- Sits between a drone's propeller and its locknut.
- Below: a flat-topped hub of glass-filled nylon, about 25 mm across the flat, with a 6 mm bore. It is cored from below: under a 2.5 mm roof, six pockets surround a core 11.5 mm across and reach out to 21.7 mm, with ribs 2.9 mm thick between them.
- Through it: an M6 threaded shaft.
- Above: an M6 locknut, 10 mm across flats and 11.5 mm across corners.
- Carries the nut's clamping force and 75 N of lift, for years, without letting the plastic creep loose.
- Spins at 7,400 rpm in the open air, so it must run true and weigh little.
- Quantity is 2,400 a year.

Nylon creeps under a small hard nut, so the washer's job is area. The nut's own face covers 58 mm² at most. At 20 mm across with a 6.2 mm bore, the washer covers 284 mm², about five times as much, and still stays on the flat of the hub. Not all of that has solid nylon behind it: the hub's core and ribs back about 150 mm², some two and a half times the nut's face, and the 2.5 mm roof bridges the rest.

It is 2.5 mm thick under the nut. The top flat is 13 mm wide, enough for the nut's corners; from there a cone falls to a 1 mm rim, which sheds mass where the washer carries least. The 6.2 mm bore gives only 0.1 mm a side on the thread, so it can't sit far off centre.

One turning from 6061-T6 bar makes bore, faces and cone, and anodising protects it outdoors. Steel would do the same job at nearly three times the mass.

The model, in CadQuery:

```python
"""Propeller washer."""

import cadquery as cq

WASHER_D, WASHER_TOP_D, WASHER_BORE, WASHER_H, WASHER_RIM = 20, 13, 6.2, 2.5, 1

# The half section (radius, z) of a round piece.
profile = [
    (WASHER_BORE / 2, 0),
    (WASHER_D / 2, 0),
    (WASHER_D / 2, WASHER_RIM),
    (WASHER_TOP_D / 2, WASHER_H),
    (WASHER_BORE / 2, WASHER_H),
]

washer = cq.Workplane("XZ").polyline(profile).close().revolve(360, (0, 0, 0), (0, 1, 0))

result = washer
```
